- Takes torque from a gearmotor shaft into a slip clutch that swings a finger carrier.
- Datum: top of the clutch's upper lining, on the shaft axis.
- From above: a 6 mm shaft with a flat 2.5 mm from its axis, ending 5 mm over the datum. The gearbox begins 19 mm over it.
- Downward from the datum: lining 1 mm (9.2 × 16); swinging arm 1.5 mm with a 9 mm hole, to be kept central; lining 1 mm; key washer 1 mm, which must turn with the hub; two disc springs of 8.2 mm bore, 1.1 mm when set; an M8 × 0.75 nut, 2 mm.
- 0.8 N m both ways, 215 N of spring force; the arm turns on the hub only when the clutch slips.
- The shaft must come out for repairs.
- 120 pieces yearly.

Nearly every surface is round about one axis, so this is a bar-turned part. Brass C360 cuts freely, takes the fine thread well and makes a fair running surface for the arm during short slips.

The body is 18 mm in diameter, so its shoulder covers the whole 16 mm lining, and 16 mm high, 3 mm short of the gearbox. The 6 mm bore is 13 mm deep and grips 11 mm of shaft. One M4 cross screw bears on the flat, so a single screw frees the shaft.

Below the shoulder, a pilot of 8.96 mm by 2.5 mm passes through the upper lining and centres the arm. The 8 mm stem then carries the rest of the stack and ends 0.9 mm past the nut. Two flats, 6.5 mm apart, run its full length and drive the key washer; the thread is cut on the last 4 mm.

The model, in build123d:

```python
"""Hub."""

import math
from build123d import *

LEAD_IN = 0.4
SHAFT_D = 6
HUB_D, HUB_H, HUB_BORE_DEPTH, HUB_SCREW_Z = 18, 16, 13, -18
ARM_Z = -27
PILOT_D, PILOT_H, PILOT_PLAY = 9, 2.5, 0.04
STEM_D = 8
STEM_END = 8.5
STEM_FLATS = 6.5
LINING_T = 1


def facing(point, way):
    return Plane(point, z_dir=way).location


RIGHT = (1, 0, 0)
HUB_Z, STEM_FLAT_Z = ARM_Z + LINING_T, -PILOT_H - LEAD_IN / 2


def half_section(*points):
    """A turned piece's half section from (radius, z) points."""
    with BuildSketch(Plane.XZ) as section:
        Polygon(*points, align=None)
    return section.sketch


def drill_point(d):
    return d / 2 * math.tan(math.radians(31))


r, pilot, stem, floor = HUB_D / 2, (PILOT_D - PILOT_PLAY) / 2, STEM_D / 2, HUB_H - HUB_BORE_DEPTH
with BuildPart() as hub:
    revolve(half_section(
        (0, -STEM_END), (stem, -STEM_END), (stem, -PILOT_H), (pilot, LEAD_IN - PILOT_H), (pilot, 0),
        (r, 0), (r, HUB_H), (SHAFT_D / 2, HUB_H), (SHAFT_D / 2, floor), (0, floor - drill_point(SHAFT_D)),
    ))
    rims = hub.edges().filter_by(GeomType.CIRCLE)
    chamfer([e for e in rims if e.radius > r - 1 or not -STEM_END + 1 < e.arc_center.Z < HUB_H - 1], LEAD_IN)
    with Locations((0, 0, STEM_FLAT_Z)), PolarLocations(STEM_FLATS / 2, 2):
        Box(stem, STEM_D, STEM_END, align=(Align.MIN, Align.CENTER, Align.MAX), mode=Mode.SUBTRACT)
    with Locations(facing((r, 0, HUB_SCREW_Z - HUB_Z), RIGHT)):
        Hole(2, r)

result = hub.part
```
